A toy rover carries a dummy warning light on its tail, and this part is the post that holds the coloured drum up. Below, it plugs into a 4 mm hole, 3.2 mm deep and open underneath, in a flat-topped block. Above, it takes a drum 11 mm across with an 8.9 mm hole, 3.1 mm deep and hollow beyond, whose lower edge should sit 16.6 mm above the block. A tilting panel sweeps past 11.7 mm behind the post's axis. Both joints are pushed together by a child, with about 20 N each. No light or wire is fitted. Yearly quantity: 100,000.

Both ends are push fits, so the post is a peg at each end with a stem between. The lower plug is for the 4 mm hole. The upper one is 3 mm long for the drum's 8.9 mm hole. Each has a core 0.06 mm under its hole and four crush ribs that measure 0.1 mm over it, for a hold of about 20 N.

The drum stands on a 13 mm rim, 1 mm wider than it all round, whose top is at 16.6 mm. That rim reaches 6.5 mm from the axis, well short of the panel. Below it an 8.6 mm cup leads down to a 4.2 mm stem.

In ABS, an upper end of this thickness would sink and cool slowly if it were solid. A slide cores it from the top, 6.7 mm wide and 9 mm deep, which leaves about 1 mm of wall in the peg and the cup. The same slide shapes the outside of the peg and the rim's top, which is flat for the drum and so has no draft for the parting. The rest lies in the parting, with collar faces leaning by 3 degrees.

The part in CadQuery (millimetres):

```python
"""Beacon stem."""

import math
import cadquery as cq

THIN = 0.95
FIRM = 1.1
SHOULDER_DRAFT = 3  # on the collars of rods that are moulded lying down
PEG_PLAY, RIB_GRIP = 0.06, 0.1  # what the child presses: its core is so much under its hole, and the lands of four crush ribs so much over it
CRUSH_H, CRUSH_W, RIB_L = (PEG_PLAY + RIB_GRIP) / 2, 0.15, 1.5  # a rib's height, its land, and the length that it grips over: about 20 N a peg, in or out
LEAD_IN = 0.3
PLUG = 4.0  # the hole for the post's foot
PLUG_L = 4.0
BEACON_STEPS = [(6.6, 1.6), (4.2, 9.5), (8.6, 13.8), (13, 16.6)]
DRUM_SEAT_D = 8.9
DRUM_SEAT_L = 3


def turned(z, profile):
    """Revolves a profile of (radius, height) about the Z axis, with its heights counted from z."""
    return cq.Workplane("XZ", origin=(0, 0, z)).polyline(profile).close().revolve(360, (0, 0, 0), (0, 1, 0))


def crush_rib(r, spare=0):
    """The section of a rib that stands on x = r and points along x; spare is height that is trimmed off afterwards."""
    foot, tip = r - 2 * CRUSH_H, r + CRUSH_H + spare
    return [(foot, CRUSH_W), (tip, CRUSH_W / 2), (tip, -CRUSH_W / 2), (foot, -CRUSH_W)]


def pegs(z, hole, length, root=0):
    """A peg for a hole, with a lead-in. Its ribs grip over RIB_L of the hole's mouth; root is how far they start behind z."""
    way, r, over = math.copysign(1, length), (hole - PEG_PLAY) / 2, hole / 2 + RIB_GRIP
    end = min(abs(length) - LEAD_IN - 0.05, RIB_L + 2 * LEAD_IN)
    start = cq.Workplane("XY", origin=(0, 0, z - way * root))
    rib = (
        start.polyline(crush_rib(r, CRUSH_H / 4)).close().extrude(way * (end + root))
        .intersect(start.circle(r + CRUSH_H).extrude(way * (end + root)))
        .intersect(turned(z, [(0, -way * (root + 1)), (over, -way * (root + 1)), (over, way * (end - 0.45)), (r - CRUSH_H / 2, way * end), (0, way * end)]))
    )
    peg = turned(z, [(0, -way * root), (r, -way * root), (r, length - way * LEAD_IN), (r - LEAD_IN, length), (0, length)])
    for angle in (0, 90, 180, 270):
        peg = peg.union(rib.rotate((0, 0, 0), (0, 0, 1), angle))
    return peg


def spindle(steps):
    """The profile of a rod with collars, from (diameter, height reached), up to its last collar; each collar thins toward its rim."""
    lean = math.tan(math.radians(SHOULDER_DRAFT))
    points = [(0, 0), (steps[0][0] / 2, steps[0][0] / 2 * lean)]
    for (d, top), (next_d, _) in zip(steps, steps[1:]):
        drop, edge = (d - next_d) / 2 * lean, min(abs(d - next_d) / 6, LEAD_IN)
        if d > next_d:
            points += [(d / 2, top - drop - edge), (d / 2 - edge, top - drop), (next_d / 2, top)]
        else:
            points += [(d / 2, top), (next_d / 2 - edge, top - drop), (next_d / 2, top - drop + edge)]
    return points


def plug():
    """The foot that the post is plugged in with."""
    return pegs(0, PLUG, 0.2 - PLUG_L, root=0.5)


(_, cup_foot), (cup_d, _), (rim_d, top) = BEACON_STEPS[1:]
cup_r = cup_d / 2 - THIN
cup_depth = top + DRUM_SEAT_L - cup_foot - FIRM
cup = turned(top + DRUM_SEAT_L, [(0, 0), (cup_r, 0), (cup_r - cup_depth * math.tan(math.radians(1)), -cup_depth), (0, -cup_depth)])

beacon = (
    turned(0, [*spindle(BEACON_STEPS), (rim_d / 2, top - LEAD_IN), (rim_d / 2 - LEAD_IN, top), (0, top)])
    .union(plug())
    .union(pegs(top, DRUM_SEAT_D, DRUM_SEAT_L))
    .cut(cup)
)

result = beacon
```
